Upright wall on each side of a survey drone's equipment bay. It passes wing loads into the fuselage. Positions are from the wing spar's axis, aft and up positive, in mm.

- Bay frames, 4 thick: inner faces at -91 and +191; each has slots for 20 mm tabs at heights -24 and +24.
- Spar sleeve: 33 diameter, at 0.
- Two wing pins with 10 mm shanks and 14 mm heads, at -79 and +69, height 0.
- Deck, 4 thick, middle at height -20; its 20 mm tabs at -69, 55 and 155.
- Equipment shelf, 3 thick, underside at +10; 20 mm tabs at 95 and 165.
- Board frame, 4 thick, front face at -63; 10 mm tab at height 34.
- Wing leads pass at -45 (at least 30 x 20) and +39 (at least 20 x 20).
- Loads: 620 N up or down on each pin, 400 N on the sleeve.
- -30 to +45 °C, damp air.
- 120 a year.

The plate is a flat web with many holes whose positions matter to each other, so I cut it in one laser pass from 4 mm aircraft plywood and varnish it. The worst load is 620 N on a 10 mm pin: 620 / (10 x 4) = 15.5 MPa of bearing, which birch plywood takes.

The plate is 282 long and 90 high. Two 20 mm tabs at each end enter the bay frames, 24 above and below the spar, so the joint also resists tipping. Round holes are 0.2 over the sleeve and pins, which leaves room for glue while a jig holds them in line. Slots have the same play.

The lead openings are 34 x 26 and 26 x 24 with 10 mm corners. At least 9 mm of wood stays between them and the loaded holes. Two 90 x 16 windows lighten the rear, where no pin or sleeve bears.

The model, in build123d:

```python
"""Side plate. The origin is 5 aft of the spar's axis and level with it; x runs aft, y up."""

from functools import cache
from build123d import *

PLY = 4
THIN_PLY = 3
PLAY = 0.2
BAY_Y0 = -96
BAY_Y1 = 186
SIDE_H = 90
SIDE_TAB_Z = 24
TAB = 20
DECK_Z = -22
DECK_TAB_YS = (-74, 50, 150)
BOARD_FRAME_Y = -68
BOARD_TAB = 10
BOARD_TAB_Z = 34
AVIONICS_Z = 10
AVIONICS_TAB_YS = (90, 160)
SPAR_Y = -5
SLEEVE_D = 33
PIN_SHANK = 10
PIN_YS = (-84, 64)
PLUG_L = 34
DSUB_Y = 34
PLUG_Y = -50
CUT = Mode.SUBTRACT


def circles(d, points):
    with Locations(*points):
        Circle(d / 2, mode=CUT)


def windows(w, h, points, r=0):
    with Locations(*points):
        RectangleRounded(w, h, r, mode=CUT) if r else Rectangle(w, h, mode=CUT)


def tabs(w, h, points):
    with Locations(*points):
        Rectangle(w, h)


def slots(w, h, points):
    windows(w + PLAY, h + PLAY, points)


@cache
def make_side_plate():
    with BuildPart() as plate:
        with BuildSketch():
            tabs(BAY_Y1 - BAY_Y0, SIDE_H, [((BAY_Y0 + BAY_Y1) / 2, 0)])
            tabs(2 * PLY, TAB, [(y, z) for y in (BAY_Y0, BAY_Y1) for z in (-SIDE_TAB_Z, SIDE_TAB_Z)])
            slots(TAB, PLY, [(y, DECK_Z + PLY / 2) for y in DECK_TAB_YS])
            circles(SLEEVE_D + PLAY, [(SPAR_Y, 0)])
            slots(TAB, THIN_PLY, [(y, AVIONICS_Z + THIN_PLY / 2) for y in AVIONICS_TAB_YS])
            circles(PIN_SHANK + PLAY, [(y, 0) for y in PIN_YS])
            slots(PLY, BOARD_TAB, [(BOARD_FRAME_Y + PLY / 2, BOARD_TAB_Z)])
            windows(PLUG_L, 26, [(PLUG_Y, 0)], 10)
            windows(90, 16, [(128, -4), (128, 28)], 7)
            windows(26, 24, [(DSUB_Y, 0)], 10)
        extrude(amount=PLY)
    return plate.part


result = make_side_plate()
```
